When a car window reaches its frame the motor stalls hard. A piece between worm wheel and output disc has to soften that, in both directions.

- It lies in the wheel's ring-shaped cup: hub radius 11.6 mm, rim radius 21.6 mm. The disc is 8.7 mm above the cup's floor.
- Three wheel lugs, 3.6 mm thick and 6.5 mm high, stand 120° apart, start at radius 13.85 mm and join the rim.
- Three steel tabs, 2 mm thick, hang midway between them from radius 14 to 20.5, ending 0.5 mm above the floor.
- Torque: 10 N m at stall, 20,000 times.
- Gear grease, -30 to 80 °C.
- 200,000 a year.

NBR of 80 Shore A stands the grease and is moulded in one piece. It is a ring 6.5 mm high, level with the lugs, with 0.2 mm of room at the hub and 0.3 mm at the rim.

Six slits open to the outside, three 2.0 mm wide for the tabs and three 3.6 mm for the lugs, so there is no slack before the rubber works. They leave a band 1.8 mm wide round the hub, which keeps six blocks together as one part to fit. Three blocks are squeezed in each direction.

At stall each tab pushes with 10 N m / 17.25 mm / 3 = 193 N. Over 6.5 x 6 mm that is 5 MPa. Rubber moves aside rather than shrinking, so each block has a 2.5 mm hole to bulge into.

The part in CadQuery (millimetres):

```python
"""Damper. z runs up the wheel's axis, with the cup's floor at z = 6.5."""

import cadquery as cq

WHEEL_FLOOR = 6.5
HUB_R = 11.6
RIM_R = 21.6
DAMPER_TOP = 13
LUG_T = 3.6
DISC_T = 2
DISC_TAB = 14, 20.5  # from and to, along the radius

height = DAMPER_TOP - WHEEL_FLOOR

damper = (
    cq.Workplane("XY", origin=(0, 0, WHEEL_FLOOR))
    .circle(RIM_R - 0.3)
    .circle(HUB_R + 0.2)
    .extrude(height)
)
for angle, width in ((0, DISC_T), (60, LUG_T)):  # slits for the disc's tabs and the wheel's lugs
    damper = damper.polarArray(DISC_TAB[0] + 4.6, angle, 360, 3).rect(10, width).cutBlind(height)
damper = damper.polarArray(17, 30, 360, 6).circle(1.25).cutBlind(height)

result = damper
```
